A floor-standing cabinet has a bent foot along its front and another along its back. Each foot is an angle of 4.76 mm plate: a skirt 228 mm high against the cabinet and a toe reaching 55 mm out from the cabinet's face. The inside of the bend has a radius of 4.76 mm.

This part stiffens the angle.

- Three to a foot: in the middle and 348 mm to either side.
- Hold-down bolts with 30 mm washers stand 180 mm either side of the middle, 30 mm out from the cabinet's face.
- Someone pushing the cabinet's top with 1 kN pulls up one foot with about 2.2 kN.
- It must not stick out past the toe, where shoes pass, or above the skirt.
- Steel cabinet, painted as a whole; dusty floor, mopped.
- 120 a year.

A triangular web between skirt and toe does the job. It is laser-cut from 6.35 mm S235, welded on and painted with the cabinet.

It reaches 50.2 mm out from the skirt, which ends it flush with the toe's edge, and rises 190 mm, below the skirt's top. The bolts pull 25 mm out from the skirt. Shared by three ribs, that is 2,200 × 25 / 3 = 18 N·m each. At the root, a section of 6.35 by 182 mm carries it at about 0.5 MPa, so the rib is far stronger than it needs to be.

The inner corner is cut off by 8 mm to clear the bend's radius. The tips are blunt, 8 mm high at the toe and 5 mm wide at the top, because a knife edge would burn away in welding.

The model, in CadQuery:

```python
"""Foot rib."""

import cadquery as cq

T5 = 4.76
T6 = 6.35
TOE = 55

result = (
    cq.Workplane("YZ")
    .polyline([(8, 0), (TOE - T5, 0), (TOE - T5, 8), (5, 190), (0, 190), (0, 8)])
    .close()
    .extrude(T6)
)
```
